Inside a camera ball, a motor tilts the ball by walking its pinion round a gear that stands still. That fixed gear and the ball's pivot on the same side are to be designed. Along the tilt axis, from the ball's centre: the camera ends at 14 mm, the pinion's teeth run from 15.5 to 22.5, a boss of the ball begins at 22.8, and a bearing of 8 × 16 × 5 mm sits from 24 to 29. A plastic yoke cheek, from 30.6 to 34 mm, holds the pivot; its boss, 10.4 mm across, reaches in to 29.1 mm and backs the bearing's inner ring. The pinion has 17 teeth of module 0.5, 20°, and runs 22.5 mm from the axis. Torque peaks at 0.1 N m; no cable passes here. One per robot, 100 a year.

Gear and pivot are one piece of C360 brass, turned together and then hobbed, so the teeth run true to the bearing seat and the play stays even over the tilt range. At this quantity a second part and its joint would cost more than the extra swarf.

The spacing gives 2 × 22.5 / 0.5 − 17 = 73 teeth. They are 5 mm wide, from 17 to 22 mm: 3 mm clear of the camera and 0.8 mm clear of the boss, within the pinion's width.

A collar 10.4 mm across follows and touches only the bearing's inner ring. The journal is 8.006 mm, a light press in that ring. Beyond 30 mm a flat, 3.2 mm from the axis, keys the pivot in the yoke. The tooth force is only 0.1 / 0.01825 = 5.5 N; adhesive in the yoke takes up the flat's play.

The part in build123d (millimetres):

```python
"""Tilt gear."""

import math
from build123d import *

SIDES = (-1, 1)  # left, right
Z = Vector(0, 0, 1)
CUT = Mode.SUBTRACT


def polar(r, angle):
    return r * math.cos(math.radians(angle)), r * math.sin(math.radians(angle))


def outline(points):
    """A face from corners (u, v) or (u, v, radius)."""
    runs = []
    for before, here, after in zip(points[-1:] + points[:-1], points, points[1:] + points[:1]):
        p = Vector(*here[:2])
        if len(here) < 3 or not here[2]:
            runs.append([p])
            continue
        a, b = (Vector(*before[:2]) - p).normalized(), (Vector(*after[:2]) - p).normalized()
        half = math.acos(a.dot(b)) / 2
        leg = here[2] / math.tan(half)
        runs.append([p + a * leg, p + (a + b).normalized() * (here[2] / math.sin(half) - here[2]), p + b * leg])
    edges = []
    for run, following in zip(runs, runs[1:] + runs[:1]):
        if len(run) == 3:
            edges.append(Edge.make_three_point_arc(*run))
        if (run[-1] - following[0]).length > 1e-6:
            edges.append(Edge.make_line(run[-1], following[0]))
    face = Face(Wire(edges))
    return face if face.normal_at().Z > 0 else -face


def turned(profile):
    """A profile (r, z) revolved about z."""
    with BuildPart() as solid:
        with BuildSketch(Plane.XZ):
            add(outline(profile))
        revolve(axis=Axis.Z)
    return solid.part


def block(x0, x1, y0, y1, z0, z1):
    return Solid.make_box(abs(x1 - x0), abs(y1 - y0), abs(z1 - z0), Plane((min(x0, x1), min(y0, y1), min(z0, z1))))


GRIP = 0.006


def toothed(profile, module, teeth, start, end):
    """A turned blank with 20 degree involute teeth; one tooth points to +x."""
    pitch_r, angle = module * teeth / 2, math.radians(20)
    base_r, root_r, tip_r = pitch_r * math.cos(angle), pitch_r - 1.25 * module, pitch_r + 1.2 * module

    def flank(r, side):
        roll = math.acos(min(1, base_r / r))
        tooth = (math.pi / 2 - 0.08) / teeth + math.tan(angle) - angle - math.tan(roll) + roll
        return Vector(*polar(r, side * (180 / teeth - math.degrees(tooth))))

    low = max(base_r, root_r + 0.1 * module)
    edges = [Edge.make_line(flank(r, -1), flank(r, 1)) for r in (root_r, tip_r)]
    for s in SIDES:
        edges += [Edge.make_line(flank(root_r, s), flank(low, s)), Edge.make_three_point_arc(*(flank(r, s) for r in (low, (low + tip_r) / 2, tip_r)))]
    with BuildPart() as gear:
        add(turned(profile))
        with BuildSketch(Plane.XY.offset(start)), PolarLocations(0, teeth, 180 / teeth):
            add(Face(Wire(edges)))
        extrude(amount=end - start, dir=Z, mode=CUT)
    return gear.part


BALL_HALF = 30
CHEEK = 34
TILT_GEARS = (0.5, 17, 73)
TILT_BEARING = 24
TRUNNION_FLAT = 3.2
TILT_GEAR_PROFILE = [(0, 17), (TILT_GEARS[0] * (TILT_GEARS[2] / 2 + 1), 17), (TILT_GEARS[0] * (TILT_GEARS[2] / 2 + 1), 22), (5.2, 22), (5.2, TILT_BEARING), (4 + GRIP / 2, TILT_BEARING), (4 + GRIP / 2, CHEEK - 0.4), (3.6, CHEEK), (0, CHEEK)]


def trunnion_flat(play=0):
    return block(-6, 6, TRUNNION_FLAT + play, 6, BALL_HALF, CHEEK + 1)


with BuildPart() as gear:
    add(toothed(TILT_GEAR_PROFILE, TILT_GEARS[0], TILT_GEARS[2], 17, 22))
    add(trunnion_flat(), mode=CUT)

result = gear.part
```
